This part carries a folding drone arm's tube and swings on the hinge. It is for the right-hand arms, 4,000 a year.

x runs outward along the arm, y toward the hinge pin. The 8 mm pin stands at x = 0, y = 36 mm, its +z end leaning 6° toward −x, between lugs 26.8 mm apart. Two bushes, 10 mm outside and 10 long, run on it. The fixed root ends in a face at x = 44, slotted on the pin's side. The carbon tube, 40 mm outside and 37 inside, starts at x = 50; cables pass through. Its two 4.1 mm rivet holes, at x = 88, lie level when the arm is open, on a line turned 12° from y toward +z.

A screwed sleeve slides on over the tube. From x = 29 to 45 its bore is 50.5 mm. Its lip, 45.6 mm in bore, pulls inward at x = 50. Its O-ring (45 × 2, in a 48.6 mm groove) works between x = 55 and 71. A 3 mm plunger pin at x = 76 must lock it every 20°.

The rotor lifts 240 N at x = 558. It is wet outdoors.

Knuckle, strap and tube seat in one piece make this a die casting, in A380, turned and reamed where it fits.

A flange 49.6 mm across fills x = 44 to 50. The sleeve clamps it against the root, so the pin carries no thrust. The strap from the knuckle lies in the root's slot and stays inside the sleeve's bore. The knuckle is 26 mm high, 0.4 clear of each lug.

The tube is glued into a 40.1 mm seat, 48 mm long. Two countersunk rivet holes at x = 88 clock it.

Eighteen 3.3 mm holes at x = 76 take the plunger. Their edges would cut the O-ring as the sleeve slides on. So they lie in a groove 44.2 mm across with sloped sides, and the seated ring, 48.6 − 4 = 44.6 mm inside, passes free. From x = 55 to 71 the body is the full 45.2 mm and the ring seals.

That groove is the weak section: 240 × 0.482 = 116 N m on about 1,510 mm³ is 77 MPa, even without the tube's help.

The part in build123d (millimetres):

```python
"""Right hinge socket."""

import functools
import math
from collections import namedtuple
from build123d import *

HINGE_OFFSET = 36
HINGE_ROLL, HINGE_SKEW = 12, 6  # it leans about and along the arm, so that the arms of each side fold into a Z
TUBE_D = 40
GLUE_GAP = 0.1
PLUNGER_HOLE = 3.3
BUSH_D = 10
KNUCKLE_D = 17
KNUCKLE_H = 26
BUTT = 44
FLANGE_D, TUBE_START, SOCKET_OD, SOCKET_END, SOCKET_BORE, STRAP_IN = 49.6, 50, 45.2, 98, 37, 12
SLEEVE_FROM = 29
INDEX_AT = 76
INDEX_HOLES = 18
RELIEF_W, RELIEF_DEEP, RELIEF_RAMP = 4.6, 0.5, 1.6  # those holes lie in a shallow groove with a lead-in on each side, so that the O-ring passes their edges unsqueezed
RIVET_D, RIVET_AT, RIVET_HEAD, RIVET_SUNK = 4, 88, 7, 0.3  # two flush rivets clock the tube, so that the rotor stands upright, and back up its glue
SIDES = (1, -1)


def sin(angle):
    return math.sin(math.radians(angle))


def cos(angle):
    return math.cos(math.radians(angle))


def tan(angle):
    return math.tan(math.radians(angle))


def level(z):
    return Plane.XY.offset(z)


def polar(r, angle):
    return r * cos(angle), r * sin(angle)


def outline(points, plane=Plane.XY, radius=0):
    """A polygon with rounded corners; a point's third number is a radius of its own."""
    area = sum(a[0] * b[1] - a[1] * b[0] for a, b in zip(points, [*points[1:], points[0]]))
    with BuildSketch(plane) as sketch:
        Polygon(*[p[:2] for p in (points if area > 0 else points[::-1])], align=None)
        for x, y, *own in points:
            if own or radius:
                fillet(sketch.vertices().sort_by_distance((x, y))[0], own[0] if own else radius)
    return sketch.sketch


def turned(points, radius=0):
    """A solid of revolution about z, from its (radius, z) section."""
    with BuildPart() as part:
        revolve(outline(points, Plane.XZ, radius), Axis.Z)
    return part.part


def turned_x(points):
    """A solid of revolution about x, from its (radius, x) section."""
    with BuildPart() as part:
        revolve(outline([(x, r) for r, x in points]), Axis.X)
    return part.part


def rod(d, start, way, length):
    return Solid.make_cylinder(d / 2, length, Plane(start, z_dir=way))


def bore(d, start, way, depth, point=118):
    """What a drill takes out: the full diameter to that depth, and its point."""
    return Plane(start, z_dir=way) * turned([(0, 0), (d / 2, 0), (d / 2, depth), (0, depth + d / 2 / tan(point / 2))])


PITCH = {2: 0.4, 3: 0.5, 4: 0.7, 5: 0.8, 6: 1}
Drilled = namedtuple("Drilled", "at way d depth kind sink", defaults=["plain", 0])


def drill_depth(hole):
    return hole.depth + 3 * PITCH[hole.d] * (hole.kind == "blind") if hole.kind in ("tap", "blind") else hole.depth


def drilled(holes):
    """What the holes take out of a piece."""
    cuts = []
    for hole in holes:
        if hole.kind == "blind":
            cuts.append(rod(hole.d, hole.at, hole.way, hole.depth) + bore(hole.d - PITCH[hole.d], hole.at, hole.way, drill_depth(hole)))
        else:
            cuts.append(bore(hole.d, hole.at, hole.way, hole.depth))
        if hole.sink:
            cuts.append(Solid.make_cone(hole.sink / 2, 0, hole.sink / 2, Plane(hole.at, z_dir=hole.way)))
    return cuts


def post(d, at, z0, z1, draft=1.0):
    """A round boss or core pin along z, d across at z0, that narrows toward z1."""
    return Solid.make_cone(d / 2, d / 2 - abs(z1 - z0) * tan(draft), abs(z1 - z0), Plane((*at, z0), z_dir=(0, 0, z1 - z0)))


def handed(shape, hand):
    """A shape as it is, or its mirror image in z."""
    return shape if hand > 0 else mirror(shape, Plane.XY, mode=Mode.PRIVATE)


PIN = {hand: Pos(0, HINGE_OFFSET, 0) * Rot(0, hand * HINGE_SKEW, 0) for hand in SIDES}


def point(place, x=0, y=0, z=0):
    return tuple((place * Pos(x, y, z)).position)


def heading(place, x=0, y=0, z=0):
    return tuple((Vector(point(place, x, y, z)) - place.position).normalized())


def pin_hole(hand, d, half):
    return Drilled(point(PIN[hand], z=half), heading(PIN[hand], z=-1), d, 2 * half + 1, "ream")


def socket_holes(hand):
    def radial(x, angle, d, sink=0):
        return Drilled((x, *polar(SOCKET_OD / 2, angle)), (0, *polar(-1, angle)), d, (SOCKET_OD - TUBE_D) / 2 + 0.5, "plain", sink)

    rivets = [radial(RIVET_AT, angle - hand * HINGE_ROLL, RIVET_D + 0.1, RIVET_HEAD + 2 * RIVET_SUNK) for angle in (0, 180)]  # level when the arm is open
    return [pin_hole(hand, BUSH_D, KNUCKLE_H / 2), *rivets, *[radial(INDEX_AT, 360 / INDEX_HOLES * k, PLUNGER_HOLE) for k in range(INDEX_HOLES)]]


def socket_bore():
    """What one slide of the die forms: the cable way, and the tube's seat."""
    r, seat_r, floor = SOCKET_BORE / 2, TUBE_D / 2 - 0.4, TUBE_START + 0.4
    return turned_x([(0, BUTT), (r - 0.2, BUTT), (r, floor), (seat_r - 0.6, floor), (seat_r, SOCKET_END), (0, SOCKET_END)])


def under_strap():
    """The room of the other slide, which forms the flange's face and the strap's inside."""
    r = SOCKET_BORE / 2 - 0.2
    with BuildPart() as part:
        extrude(outline([(BUTT, -30), (BUTT, STRAP_IN), (BUTT - 100, STRAP_IN + 100 * tan(1)), (BUTT - 100, -30)]), 30, both=True)
        add(turned_x([(0, BUTT), (r, BUTT), (r + 100 * tan(1), BUTT - 100), (0, BUTT - 100)]))
    return part.part


@functools.cache
def hinge_socket_casting():
    """Knuckle, strap, flange and body; the die opens along z. The strap fills the root's slot, under the sleeve. Turned faces have 0.5 of stock."""
    flange, body, half = FLANGE_D / 2, SOCKET_OD / 2 + 0.5, KNUCKLE_H / 2
    with BuildPart() as strap:
        extrude(outline([(-5, HINGE_OFFSET - 5), (22, STRAP_IN - 2), (TUBE_START - 2, STRAP_IN - 2), (TUBE_START - 2, 50), (-5, 50)]), 20, both=True, taper=1.5)
        add(turned_x([(0, -5), (HINGE_OFFSET, -5), (HINGE_OFFSET + 7, 5), (flange, SLEEVE_FROM - 3), (flange, TUBE_START), (0, TUBE_START)]), mode=Mode.INTERSECT)
        for way in SIDES:
            add(post(KNUCKLE_D + 2, (0, HINGE_OFFSET), 0, way * (half + 2), 1.5))
        for way in SIDES:
            add(post(BUSH_D - 1.8, (way * 0.7, HINGE_OFFSET), way * (half + 2), 0, 1), mode=Mode.SUBTRACT)
            extrude(outline([(5.5, 27), (11, 22.5), (21, 22.5), (10.5, 33)], level(way * 2.5 - 1), 1.6), 18, dir=(0, 0, way), taper=-1.5, mode=Mode.SUBTRACT)  # cores the elbow out
            split(bisect_by=Plane(PIN[1]).offset(way * half), keep=Keep.BOTTOM if way > 0 else Keep.TOP)
    with BuildPart() as part:
        add(turned_x([(0, BUTT), (flange, BUTT), (flange, TUBE_START + 0.4), (body, TUBE_START + 0.7), (body, SOCKET_END), (0, SOCKET_END)]))
        extrude(outline([(BUTT - 1, 30), (BUTT + 1, 30), (BUTT, 0), (BUTT + 1, -30), (BUTT - 1, -30)], Plane.XZ.offset(-STRAP_IN)), -20, mode=Mode.SUBTRACT)  # draft beside the strap
        add(strap.part)
        add(under_strap(), mode=Mode.SUBTRACT)
        add(socket_bore(), mode=Mode.SUBTRACT)
    return part.part


def index_relief():
    """The groove's section, (radius, x) from the socket's mouth inward; its ramps run on as far above the body as they go into it."""
    floor, clear, half = SOCKET_OD / 2 - RELIEF_DEEP, SOCKET_OD / 2 + RELIEF_DEEP, RELIEF_W / 2
    return [(clear, INDEX_AT + half + 2 * RELIEF_RAMP), (floor, INDEX_AT + half), (floor, INDEX_AT - half), (clear, INDEX_AT - half - 2 * RELIEF_RAMP)]


hand = -1

r, seat_r = SOCKET_OD / 2, (TUBE_D + GLUE_GAP) / 2
with BuildPart() as part:
    add(handed(hinge_socket_casting(), hand))
    add(turned_x([(r, TUBE_START), (30, TUBE_START), (30, SOCKET_END), (r - 0.6, SOCKET_END), (r, SOCKET_END - 2)]), mode=Mode.SUBTRACT)
    add(turned_x(index_relief()), mode=Mode.SUBTRACT)
    add(turned_x([(0, TUBE_START), (seat_r, TUBE_START), (seat_r, SOCKET_END - 0.5), (seat_r + 0.5, SOCKET_END), (0, SOCKET_END)]), mode=Mode.SUBTRACT)
    add(drilled(socket_holes(hand)), mode=Mode.SUBTRACT)

result = part.part
```
